Sixty times a year we join a wing's spar to the tip of the flat bender that swings it. Design the middle layer of that joint. Two flat clear cheeks, 0.3 mm thick, will be cut to your outline and bonded over both faces.

With x = 0 at the bender's tip and everything centred on one line:
- the bender is 0.23 mm thick, 4.40 mm high at the tip and 4.66 mm at x = -0.8, which is as far as you may cover it;
- the spar is a strip 0.3 mm thick and 0.5 mm high, standing on edge; its end may come no nearer than x = 0.8;
- the wing's film begins at x = 4.9.

The wing bends the joint sideways, through its thickness, with 2 N mm at 114 Hz. Both pieces must be laid in from the side and find their own position. Keep it light, because it rides on the moving end.

Clear PET sheet, 0.3 mm thick, matches the spar, so the cheeks lie flat on both. The bender is 0.07 mm thinner, and the adhesive fills that gap. The sheet also lets light through to cure the adhesive. A laser cuts the T-shaped outline and both notches in one setting, without tooling.

One notch takes the last 0.8 mm of the bender and follows its taper. The other takes 3 mm of the spar. Each has 0.15 mm of play in height and is open at its end and on both faces, so the pieces are simply laid in. A 0.8 mm web between them stops both ends.

The head is 5.5 mm high. The neck narrows from 3 to 1.3 mm, with 0.8 mm rounds, and ends at x = 3.8, clear of the film. With its cheeks the neck is 0.9 mm thick. Even if the spar took no share where it is 1.3 mm high, it would have 2 / (1.3 × 0.9² / 6) = 11 MPa. On the spar's glue it is 6 × 2 / (0.5 × 3²) = 2.7 MPa, even if one face took it all. The bender's glue is shorter and has more: 6 × 2 / (4.4 × 0.8²) = 4.3 MPa, again on one face.

The part in FreeCAD (millimetres):

```python
"""Wing holder. The core: one open notch locates the bender's tip, the other the bar's end."""

import math
import FreeCAD as App
import Part
from FreeCAD import Vector

BENDER_L, ROOT_H, TIP_H = 14, 9, 4.4
HOLDER_H, HOLDER_T, HOLDER_BACK, HOLDER_LAP = 5.5, 0.3, 0.5, 0.8
NECK_L, NECK_H, NECK_ROOT_H, NECK_FLARE, NECK_R = 3.8, 1.3, 3, 1.4, 0.8
BAR_GRIP, NOTCH_PLAY = 3, 0.15
BAR_H = 0.5
CORNER_R = 0.08  # inside corners of the notches


def plate(points):
    """A flat outline, extruded to the holder's thickness."""
    corners = [Vector(x, y, 0) for x, y in points]
    return Part.Face(Part.makePolygon(corners + corners[:1])).extrude(Vector(0, 0, HOLDER_T))


def upright_edges(solid, corners):
    """The edges through the thickness at the given corners of the outline."""
    middles = [Vector(x, y, HOLDER_T / 2) for x, y in corners]
    return [e for e in solid.Edges if any((e.CenterOfMass - m).Length < 1e-5 for m in middles)]


def bender_height(x):
    return ROOT_H + (TIP_H - ROOT_H) * max(x, 0) / BENDER_L


def bender_outline(*stations):
    return [(x, way * bender_height(x) / 2) for way in (-1, 1) for x in stations[::-way]]


def holder_outline():
    """A T with a flared neck; x = 0 is the bender's tip."""
    half = [(-HOLDER_LAP, -HOLDER_H / 2), (HOLDER_BACK, -HOLDER_H / 2), (HOLDER_BACK, -NECK_ROOT_H / 2), (NECK_FLARE, -NECK_H / 2), (NECK_L, -NECK_H / 2)]
    return half + [(x, -y) for x, y in half[::-1]]


outline = holder_outline()
holder = plate(outline)
# both ends of the neck's flare, on either side
holder = holder.makeFillet(NECK_R, upright_edges(holder, outline[2:4] + outline[6:8]))

bender_notch = [(x - BENDER_L, y + math.copysign(NOTCH_PLAY / 2, y)) for x, y in bender_outline(BENDER_L - HOLDER_LAP, BENDER_L)]
holder = holder.cut(plate(bender_notch))

bar_x, bar_notch_h = NECK_L - BAR_GRIP, BAR_H + NOTCH_PLAY
holder = holder.cut(Part.makeBox(BAR_GRIP, bar_notch_h, HOLDER_T, Vector(bar_x, -bar_notch_h / 2, 0)))

notch_corners = bender_notch[1:3] + [(bar_x, -bar_notch_h / 2), (bar_x, bar_notch_h / 2)]
holder = holder.makeFillet(CORNER_R, upright_edges(holder, notch_corners))

result = holder
Part.show(result)
```
